If a shoulder reducer in a food robot leaks grease, a fitter should see it before it reaches the outside. This part catches the grease and shows it. Its axis is level. Depths count inward from the outer face of a 10 mm cover plate.

- The plate has a 12.5 mm hole. Behind it, the housing has a 14.5 mm counterbore from 10 to 12.1 mm for a 12 x 1.5 O-ring, a 12.2 mm bore to 15 mm, and an M10 x 1 thread to 29 mm.
- Grease arrives at the end of that thread through a 5 mm hole.
- A 30 x 4 mm sight glass must face outward.
- Hold at least 2 cm³ before grease backs up.
- An arm swings past 40 mm in front of the plate, and a block, 24 mm high, stands 30 mm to one side of the axis.
- Jets and chlorinated cleaners reach it.
- Three on each robot, 600 a year.

This is a small pot on a hollow threaded shank, so one turned piece of 316 bar does the catching, the sealing and the fastening.

The body is 40 mm across and 25 mm long, which keeps 15 mm from the arm and 10 mm from the block. Inside is a room 26 mm across and 16 mm deep. The 5 mm channel enters on its axis, so grease collects below it: about 200 mm² × 16 mm = 3.2 cm³.

The shank is 12 mm where it passes the O-ring. That leaves a 1.25 mm gap for the 1.5 mm cord, a squeeze of 17 %. A 2 mm relief and an M10 x 1 thread follow; the tip ends 2 mm before the housing's thread does.

The glass is glued flush into a 4 mm recess, and the glue fills the 0.4 mm chamfer round it, so no ledge holds water, and the front edge is rounded by 3 mm. Two flats, 36 mm across, would do for an open spanner, but its head is about 75 mm wide and reaches 37 mm from the axis, so at most angles it would run 7 mm into the block. The pot therefore has six such flats: with the arm swung aside, a 36 mm socket, about 50 mm across, goes on from the front and clears the block by 5 mm. The flats cut into the rounded front edge: it stays whole only at the six corners and is 1 mm wide at the middle of each flat, where the sharp edge left must be deburred.

The part in build123d (millimetres):

```python
"""Catch basin. Grease that gets past the reducer's seal runs into it and shows behind the glass.

z runs inward along its axis; the cover plate's outer face lies at z = 70.
"""

from typing import NamedTuple
from build123d import *

DOWN = (0, 0, -1)
ON_BASE = (Align.CENTER, Align.CENTER, Align.MIN)
COARSE = {3: 0.5, 4: 0.7, 5: 0.8, 6: 1, 8: 1.25, 10: 1.5, 12: 1.75}


class Holes(NamedTuple):
    """Equal holes from one face; out points out of the metal. A pitch makes them threads."""

    at: list
    out: tuple
    d: float
    depth: float
    pitch: float = 0
    reamed: bool = False
    through: bool = False
    sink: tuple = ()  # counterbore: diameter, depth
    cone: float = 0  # countersink of 90 degrees: diameter

    @property
    def core(self):
        return round(self.d - self.pitch + 0.01, 1)

    @property
    def drilled(self):
        return self.depth + (0 if self.through else 2 * self.pitch + 0.6 * self.reamed)

    def places(self, above=0):
        return [Plane(Vector(p) + Vector(self.out) * above, z_dir=self.out).location for p in self.at]

    def threads(self):
        return [thread(False, self.d, self.pitch, p, Vector(p) - Vector(self.out) * self.depth) for p in self.at]


def thread(male, d, pitch, start, end):
    ends = [[0, 0, p] if isinstance(p, (int, float)) else list(p) for p in (start, end)]
    return {"male": male, "d": d, "pitch": pitch, "from": ends[0], "to": ends[1]}


def tapped(at, out, d, depth, pitch=None, through=False):
    return Holes(at, out, d, depth, pitch or COARSE[d], through=through)


POD_FRONT = 80
DRAIN_Z = 108
CARRIER_Z = 70
CARRIER_BOLT_R = 102
BASIN_PORT = tapped([(0, -CARRIER_BOLT_R, POD_FRONT)], DOWN, 10, 19, 1)
BASIN_SHANK_D, BASIN_RELIEF = 12, (8.4, POD_FRONT + 4.5, 2)
BASIN_WAY = Holes(BASIN_PORT.at, DOWN, 5, DRAIN_Z - POD_FRONT, through=True)
BASIN_D, BASIN_L, BASIN_ROOM_D, BASIN_FLOOR, BASIN_THREAD, GLASS_D, GLASS_T = 40, 25, 26, 65, 17, 30, 4
BASIN_FLATS = (36, CARRIER_Z - BASIN_L, CARRIER_Z - BASIN_L + 12)


def profile(*corners):
    """Half section of a round piece from (diameter, z); a third number rounds that corner, or chamfers it if negative."""
    with BuildSketch() as half:
        Polygon(*[(c[0] / 2, c[1]) for c in corners], align=None)
        for d, z, size in (c for c in corners if len(c) == 3):
            corner = half.vertices().sort_by_distance((d / 2, z, 0))[0]
            fillet(corner, size) if size > 0 else chamfer(corner, -size)
    return Plane.XZ * half.sketch


def groove(d, root, start, width):
    """Corners of a groove in a diameter, with z rising."""
    return (d, start), (root, start), (root, start + width), (d, start + width)


def flats(across, low, high):
    with Locations(*[(0, s * (across / 2 + 10), low) for s in (1, -1)]):
        Box(3 * across, 20, high - low, align=ON_BASE, mode=Mode.SUBTRACT)


front, tip = CARRIER_Z - BASIN_L, POD_FRONT + BASIN_THREAD
with BuildPart() as part:
    revolve(profile((GLASS_D, front, -0.4), (BASIN_D, front, 3), (BASIN_D, CARRIER_Z, -0.5),
                    (BASIN_SHANK_D, CARRIER_Z), (BASIN_SHANK_D, BASIN_RELIEF[1], -1),
                    *groove(BASIN_PORT.d, *BASIN_RELIEF)[1:], (BASIN_PORT.d, tip, -0.8), (BASIN_WAY.d, tip),
                    (BASIN_WAY.d, BASIN_FLOOR), (BASIN_ROOM_D, BASIN_FLOOR), (BASIN_ROOM_D, front + GLASS_T), (GLASS_D, front + GLASS_T)), Axis.Z)
    with PolarLocations(0, 3):  # three pairs, for a socket: an open spanner would meet the block
        flats(*BASIN_FLATS)

result = part.part
```
